This is the fixed half of a prosthetic finger's knuckle; 600 a year. Datum: knuckle axis, x to the fingertip, z to the back of the hand.

- Finger fork: 12.6 mm between cheeks, 8.3 mm radius clear, on a 3 mm pin. Its stop lug, from 6.1 mm radius outward, spans 20 to 45 degrees palmward of the finger's line. The lug's inner corner at 45 degrees is rounded to 2 mm, and a 2.4 mm slot through it at y = -2.6 clears the tendon and its sheave. The finger turns 90 degrees from straight.
- Hand shell: a pocket 17.5 mm wide, z = -18.65 to 10.75, floor at x = -15.5. Above z = 8.3 a brow closes its front, with its back face at x = -10.35. M2.5 inserts in the floor at y = ±4, z = -12 take M2.5 x 8 countersunk screws.
- Tendon, 0.8 mm, at y = -2.6, coming down at 78 degrees to a 7.6 by 2 mm sheave on a 3 mm dowel at x = -7.2, z = -3.3. It pulls up to 83 N.
- Return spring: coil 10 mm across, 5.5 mm long.

A knock gives 48 N sideways, 68 mm out. Rinsed often.

Spring, sheave and pin all have to fit inside one tongue, so I sinter it in PA12, which allows the pockets, and ream the two bores: 3.1 mm for the turning pin, 2.95 mm to grip the dowel.

The tongue is 12 mm wide, 0.3 mm clear of each cheek, and 8 mm in radius. The spring lies round a 7.5 mm hub on one side, the sheave in a 2.4 mm slot on the other. The web between them is the weak place: 48 N × 68 mm puts 3260 N mm across it. I raise the pocket's floor by 0.45 mm beside the stop, which makes the web 2.35 mm there, and round the stop's inner corner to 2 mm. I estimate 32 MPa, to be tested.

The stop window spans 115 degrees, the lug's 25 plus the 90 of travel. A ledge parks the wound spring's leg until the fork slides on.

The base is 5 mm thick. Its top goes up behind the brow, so two screws at the foot are enough.

CAD program (CadQuery, mm):

```python
"""Knuckle mount."""

import math
import cadquery as cq

KNUCKLE_TRAVEL = 90
JOINT_R, LINK_W, TONGUE_W = 8, 17.6, 10.8
KNUCKLE_W = 12  # wider than TONGUE_W, the tongue at the finger's middle joint: it houses a sheave beside its spring
GAP = 0.3  # between printed faces that move
DRUM_R, LUG_START = 5.8, 20  # the fork's stop lug runs in a sector of the tongue
STOP_BLEND_R = 2  # the mount's drum blends into its stop, and the lug is rounded to suit
RUNNING_BORE = 3.1
PRESS_BORE = 2.95
LEAD_IN = 0.3
SPRING_WIRE = 0.75
COIL_R = 4.6
FIXED_LEG = 7
MOVING_LEG = 10.5
LEG_PARKED = 58
HUB_R = 3.75
POCKET_R = 5.4
POCKET_FLOOR = -0.1
POCKET_STEP = 0.45
LEG_WINDOW_Y = 4
CORD_D, CORD_WAY, CORD_Y, CORD_SLOPE = 0.8, 2.4, -2.6, 78  # it comes down to the mount's sheave at this slope
SHEAVE_RIM, SHEAVE_ROOT = 7.6, 5.6  # diameters
SHEAVE_SLOT = 2.4
SHEAVE_GAP = 0.4
SHEAVE_AT = (-7.2, -3.3)
SHEAVE_ENTRY = 65
BASE_FRONT, BASE_BACK, BASE_W, BASE_TOP, BASE_BOTTOM, BASE_R = -10.5, -15.5, 17, 10.5, -16, 4
MOUNT_SCREWS, ROOT_R = [(-4, -12), (4, -12)], 1.8
SCREW_LENGTH, SCREW_CLEAR, SCREW_HEAD = 8, 2.9, 5.6  # ISO 10642
INSERT_L = 4  # its heat-set insert
SHEAVE_R = (SHEAVE_ROOT + CORD_D) / 2  # to the middle of the cord
SHEAVE_ROOM = SHEAVE_RIM / 2 + SHEAVE_GAP


def cord_in_mount(top):
    """From a height down to the back of the mount's sheave, in a side view."""
    slope = math.radians(CORD_SLOPE)
    x, z = SHEAVE_AT[0] - SHEAVE_R * math.sin(slope), SHEAVE_AT[1] - SHEAVE_R * math.cos(slope)
    return (x - (top - z) / math.tan(slope), top), (x, z)


def polar(radius, angle):
    return radius * math.cos(math.radians(angle)), radius * math.sin(math.radians(angle))


def bent(radius, angle):
    """A point of a side view, at an angle from the link's axis toward the palm."""
    return polar(radius, -angle)


def side_view(y):
    """The workplane of a side view at y; it is extruded toward -Y."""
    return cq.Workplane("XZ", origin=(0, y, 0))


def sector(view, inner, outer, start, end):
    """Part of a ring in a side view, between two angles toward the palm."""
    middle = (start + end) / 2
    return (
        view.moveTo(*bent(inner, start))
        .lineTo(*bent(outer, start))
        .threePointArc(bent(outer, middle), bent(outer, end))
        .lineTo(*bent(inner, end))
        .threePointArc(bent(inner, middle), bent(inner, start))
        .close()
    )


def turned(plane, outline, origin=(0, 0, 0)):
    """A solid of revolution about the plane's y axis from its outline (radius, y)."""
    return cq.Workplane(plane, origin=origin).polyline(outline).close().revolve(360, (0, 0, 0), (0, 1, 0))


def cross_bore(diameter, y0, y1, origin=(0, 0, 0)):
    """A hole along Y with a lead-in at both mouths."""
    r = diameter / 2
    return turned(
        "XY",
        [(0, y0 - 0.5), (r + LEAD_IN + 0.5, y0 - 0.5), (r, y0 + LEAD_IN), (r, y1 - LEAD_IN), (r + LEAD_IN + 0.5, y1 + 0.5), (0, y1 + 0.5)],
        origin,
    )


def countersunk_hole(above, depth, origin):
    """Room for a countersunk screw along X whose head ends at the origin."""
    r, clear = SCREW_HEAD / 2, SCREW_CLEAR / 2
    return turned("ZX", [(0, above), (r, above), (r, 0), (clear, clear - r), (clear, -depth), (0, -depth)], origin)


def tongue_rooms(width, travel, blend_r):
    """What is cut from a tongue whose base lies toward -X: stop sector, spring pocket and hub lead-in.
    The spring is wound up and its leg dropped behind a ledge, just short of the straight finger; there the fork picks it up as it slides on."""
    stop, side, shift = 90 + travel / 2, width / 2, (width - TONGUE_W) / 2
    leg_r = COIL_R + SPRING_WIRE / 2
    outside = side + GAP

    depth = outside - POCKET_FLOOR - shift
    pocket = (
        side_view(outside).circle(POCKET_R).extrude(depth)
        .union(sector(side_view(outside), HUB_R + 1, JOINT_R, LUG_START, stop).extrude(depth))
        .cut(side_view(outside).circle(HUB_R).extrude(depth))
        .union(
            side_view(outside)
            .moveTo(-FIXED_LEG - 0.5, leg_r - 1.1)
            .rect(FIXED_LEG + 0.5, 1.1, centered=False)
            .extrude(depth)
        )
    )

    # the floor rises with the first coil, where the web is most loaded
    step_y = POCKET_FLOOR + shift + POCKET_STEP
    pocket = (
        pocket
        .cut(sector(side_view(step_y), 1, JOINT_R, 90, stop).extrude(POCKET_STEP))
        .cut(sector(side_view(step_y), 1, DRUM_R, stop, 210).extrude(POCKET_STEP))
    )

    corner_x, corner_z = bent(DRUM_R, stop)
    lug_room = (
        sector(side_view(0), DRUM_R, 14, LUG_START, stop)
        .extrude(LINK_W / 2, both=True)
        .edges(cq.selectors.NearestToPointSelector((corner_x, 0, corner_z)))
        .fillet(blend_r)
    )

    # the room of the spring's moving leg; the leg presses on its upper edge
    window = outside - LEG_WINDOW_Y - shift
    leg_way = (
        side_view(outside)
        .transformed(rotate=(0, 0, -LEG_PARKED))
        .moveTo(0, leg_r - 4)
        .rect(MOVING_LEG + 2, 4, centered=False)
        .extrude(window)
        .cut(side_view(outside).circle(HUB_R + 1).extrude(window))
    )

    hub_lead_in = turned(
        "XY",
        [(HUB_R + 0.2, side - LEAD_IN - 0.2), (HUB_R + 0.2, side + 0.2), (HUB_R - LEAD_IN - 0.2, side + 0.2)],
    )
    return pocket.union(lug_room).union(leg_way).union(hub_lead_in)


def sheave_room():
    """The sheave goes in from the palm side. The cord comes down a groove in the back of the base, and sweeps the palm side as the finger bends."""
    room, (x, z) = SHEAVE_ROOM, SHEAVE_AT
    top, low = ((px + CORD_WAY / 2, pz) for px, pz in cord_in_mount(BASE_TOP + 1))
    entry = (
        cq.Workplane("XZ", origin=(x, CORD_Y, z))
        .transformed(rotate=(0, 0, -SHEAVE_ENTRY))
        .center(JOINT_R - room / 2, 0)
        .slot2D(2 * JOINT_R + room, 2 * room)
        .extrude(SHEAVE_SLOT / 2, both=True)
    )
    cord_groove = (
        side_view(CORD_Y)
        .polyline([
            low,
            top,
            (BASE_BACK - 1, top[1]),
            (BASE_BACK - 1, JOINT_R / 3),
            (BASE_BACK + 1, JOINT_R / 3),
            (x - room + 0.1, z),
            (BASE_FRONT, -JOINT_R - 1),
            (0, -JOINT_R - 1),
        ])
        .close()
        .extrude(SHEAVE_SLOT / 2, both=True)
    )
    cord_sweep = sector(
        side_view(CORD_Y), SHEAVE_R - z - CORD_D - 0.3, DRUM_R + 1, LUG_START + 10, 90 + KNUCKLE_TRAVEL / 2
    ).extrude(SHEAVE_SLOT / 2, both=True)
    return entry.union(cord_groove).union(cord_sweep)


tongue = (
    cq.Workplane("XZ")
    .moveTo(BASE_FRONT - 1, -JOINT_R)
    .lineTo(0, -JOINT_R)
    .threePointArc((JOINT_R, 0), (0, JOINT_R))
    .lineTo(BASE_FRONT - 1, JOINT_R)
    .close()
    .extrude(KNUCKLE_W / 2, both=True)
    .edges("(<Y or >Y) and (not <X)")
    .chamfer(0.5)
)

# root fillets of the tongue
roots = (
    cq.Workplane("XY")
    .center(BASE_FRONT + ROOT_R / 2, 0)
    .rect(ROOT_R, KNUCKLE_W + 2 * ROOT_R)
    .extrude(JOINT_R - 0.5, both=True)
    .cut(
        cq.Workplane("XY")
        .pushPoints([(BASE_FRONT + ROOT_R, y) for y in (-KNUCKLE_W / 2 - ROOT_R, KNUCKLE_W / 2 + ROOT_R)])
        .circle(ROOT_R)
        .extrude(JOINT_R, both=True)
    )
)

plate = (
    cq.Workplane("YZ", origin=(BASE_BACK, 0, 0))
    .center(0, (BASE_TOP + BASE_BOTTOM) / 2)
    .rect(BASE_W, BASE_TOP - BASE_BOTTOM)
    .extrude(BASE_FRONT - BASE_BACK)
    .edges("|X")
    .fillet(BASE_R)
    .faces("<X or >X")
    .edges()
    .chamfer(0.5)
)

mount = (
    tongue.union(roots)
    .cut(tongue_rooms(KNUCKLE_W, KNUCKLE_TRAVEL, STOP_BLEND_R))
    .cut(cross_bore(RUNNING_BORE, -KNUCKLE_W / 2, KNUCKLE_W / 2))
    .union(plate)
    .cut(sheave_room())
    .cut(cross_bore(PRESS_BORE, -KNUCKLE_W / 2, KNUCKLE_W / 2, (SHEAVE_AT[0], 0, SHEAVE_AT[1])))
)
for y, z in MOUNT_SCREWS:
    mount = mount.cut(countersunk_hole(1.2, 5, (BASE_BACK + SCREW_LENGTH - INSERT_L, y, z)))

result = mount
```
